Design the face of a tabletop robot's hinged lid, which holds a range sensor and a camera, both looking forward. With y from the middle and z from the underside of the robot's floor, the lid's side walls have inner faces at y ±36 and mortises 10.15 mm high at z 52, all walls being 4 mm thick; the roof's underside is at z 68 with a 10.15 mm edge notch in the middle, and the fixed lower wall ends at z 36, except for an opening 28.5 mm wide that goes down to z 10.25. The sensor has two 16 mm cans at z 52.5, 25.7 to 26.3 mm apart, and the camera's 11 mm lens sits at y 0, z 19.5, with M2 holes at y ±10.5, level with the lens and 12.5 mm above it; the two weigh under 15 g, rooms are dry, and 100 are needed yearly.

The camera sits below the lid's edge but must move with the lid, so the face grows a tongue, 28 mm wide, that fills the opening in the lower wall with 0.25 mm on each side. Its end is at z 10.5. When the lid opens, the tongue swings up and out of the opening.

One flat outline carries all of this, so it is laser-cut from 4 mm birch plywood.

The eye holes are 16.4 mm at 26 mm centres. Each can has 0.2 mm of room all round, so the pair accepts a spacing error of 0.4 mm, more than the 0.3 mm the sensors show. The lens hole is 11.5 mm and the camera holes 2.2 mm, which leaves 2.4 mm of wood to the tongue's edges. Tenons 10 mm high run out to y ±40 through the side walls, and one T-shaped tab hooks over the roof.

The part in FreeCAD (millimetres):

```python
"""Lid front, drawn lying flat: x here is the robot's y, y is its z, and the face that looks forward is on top."""

import FreeCAD as App
import Part
from FreeCAD import Vector

T = 4  # birch plywood; every notch and mortise follows the sheet's measured thickness
FIT = 0.15  # play of a glued tab in its notch or mortise
SEAM = 0.25  # gap between lid and tub
M2_HOLE = 2.2
HEAD, HEAD_H, SPLIT = 80, 72, 36
IN = HEAD / 2 - T
CEILING = HEAD_H - T
TEE_NECK = 10
TEE_W = 18
TEE_H = 2
TEE_BEVEL = 1
LID_TENON = 10
LID_FRONT_TENON_Z = 52
EYE_PITCH, EYE_Z, EYE_HOLE = 26, 52.5, 16.4  # HC-SR04, whose cans stand 25.7 to 26.3 apart
TONGUE_W, TONGUE_Z = 28, 10.5
MOUTH_D, MOUTH_Z = 11.5, 19.5
CAMERA_HOLES = [(y, MOUTH_Z + z) for y in (-10.5, 10.5) for z in (0, 12.5)]  # Raspberry Pi camera, 21 x 12.5


def span(x0, x1, y0, y1):
    """A rectangle between limits."""
    return Part.makeBox(x1 - x0, y1 - y0, T, Vector(x0, y0, 0))


def holes(places, d):
    return [Part.makeCylinder(d / 2, T, Vector(x, y, 0)) for x, y in places]


def tee_tabs(places, root, way):
    """Tabs that pass a sheet and spread over its far face; way is 1 upward, -1 downward."""
    neck = T + FIT / 2
    half = [(TEE_NECK / 2, 0), (TEE_NECK / 2, neck), (TEE_W / 2, neck), (TEE_W / 2, T + TEE_H - TEE_BEVEL), (TEE_W / 2 - TEE_BEVEL, T + TEE_H)]
    outline = half + [(-x, y) for x, y in reversed(half)]
    tabs = []
    for place in places:
        points = [Vector(place + way * x, root + way * y, 0) for x, y in outline]
        wire = Part.makePolygon(points + points[:1])
        tabs.append(Part.Face(wire).extrude(Vector(0, 0, T)))
    return tabs


def row(count, pitch):
    return [(k - (count - 1) / 2) * pitch for k in range(count)]


front = span(-IN, IN, SPLIT + SEAM, CEILING)
front = front.multiFuse([
    span(-TONGUE_W / 2, TONGUE_W / 2, TONGUE_Z, SPLIT + SEAM),
    span(-HEAD / 2, HEAD / 2, LID_FRONT_TENON_Z - LID_TENON / 2, LID_FRONT_TENON_Z + LID_TENON / 2),
    *tee_tabs((0,), CEILING, 1),
]).removeSplitter()
front = front.cut(
    holes([(y, EYE_Z) for y in row(2, EYE_PITCH)], EYE_HOLE)
    + holes([(0, MOUTH_Z)], MOUTH_D)
    + holes(CAMERA_HOLES, M2_HOLE)
)

result = front
Part.show(result)
```
